- Holds a small cord sheave on the moving end of the air muscle that works a patient's wrist.
- Sheave: 14 mm across, 4 mm thick, on a fixed 3 × 12 mm pin. A 1.5 mm cord goes round it, and both runs leave forwards, slanting to the same side: by up to 28° when the muscle is at its longest.
- Muscle end: an M8 thread, 10.5 mm deep, behind a plastic guide disc 3 mm thick with an 8.2 mm hole. This part also clamps the disc.
- Load: 235 N forwards and, from that slant, up to 125 N sideways in the sheave's plane.
- The cord mustn't slip down beside the sheave.
- The whole end slides inside a tube of 46 mm bore.
- Ten a year.

Turning gives the body and its M8 stud on one axis, so the forward pull stays central. The stud is 11 mm long: 3 mm through the disc and 8 mm in the thread. The 12 mm body forms the shoulder that clamps the disc, and it matches the pin's length, so the pin doesn't stick out.

A slot 4.4 mm wide is then milled across. It leaves 0.2 mm on each side of the sheave, far too little for a 1.5 mm cord to drop in. The pin sits 9.5 mm above the shoulder and the slot's floor 2 mm above it, so the sheave turns 0.5 mm clear.

The pin's hole is reamed through both cheeks to 2.97 mm for a press fit. Stress is low: 235 N on the two cheeks beside the pin, about 39 mm², is 6 MPa. The stud's 6.25 mm relief bears the most: 125 N sideways at the pin, up to 12 mm away, bends it with 1.5 Nm, which is 63 MPa, and the forward pull adds 8 MPa. The material is 7075-T6, which yields at about 500 MPa.

The model, in CadQuery:

```python
"""Sheave fork."""

import cadquery as cq

LEAD_IN = 0.4
PIN_PRESS = 0.03
SHEAVE_T = 4
SHEAVE_HEIGHT = 9.5
FORK_D, FORK_HEIGHT, FORK_STUD = 12, 14, 11


def stud(d, length, pitch):
    """A threaded stud under z = 0, from its tip to its relief."""
    root = d / 2 - 0.7 * pitch
    return [(root, -length), (d / 2, 0.7 * pitch - length), (d / 2, -2 * pitch), (root, -2 * pitch), (root, 0)]


part = (
    cq.Workplane("XZ")
    .polyline([
        (0, -FORK_STUD),
        *stud(8, FORK_STUD, 1.25),
        (FORK_D / 2, 0),
        (FORK_D / 2, FORK_HEIGHT - LEAD_IN),
        (FORK_D / 2 - LEAD_IN, FORK_HEIGHT),
        (0, FORK_HEIGHT),
    ])
    .close()
    .revolve(360, (0, 0, 0), (0, 1, 0))
)

slot = cq.Workplane("XY", origin=(0, 0, 2)).box(
    SHEAVE_T + 0.4, 2 * FORK_D, FORK_HEIGHT, centered=(True, True, False)
)
pin_hole = (
    cq.Workplane("YZ", origin=(0, 0, SHEAVE_HEIGHT))
    .circle((3 - PIN_PRESS) / 2)
    .extrude(FORK_D, both=True)
)

result = part.cut(slot).cut(pin_hole)
```
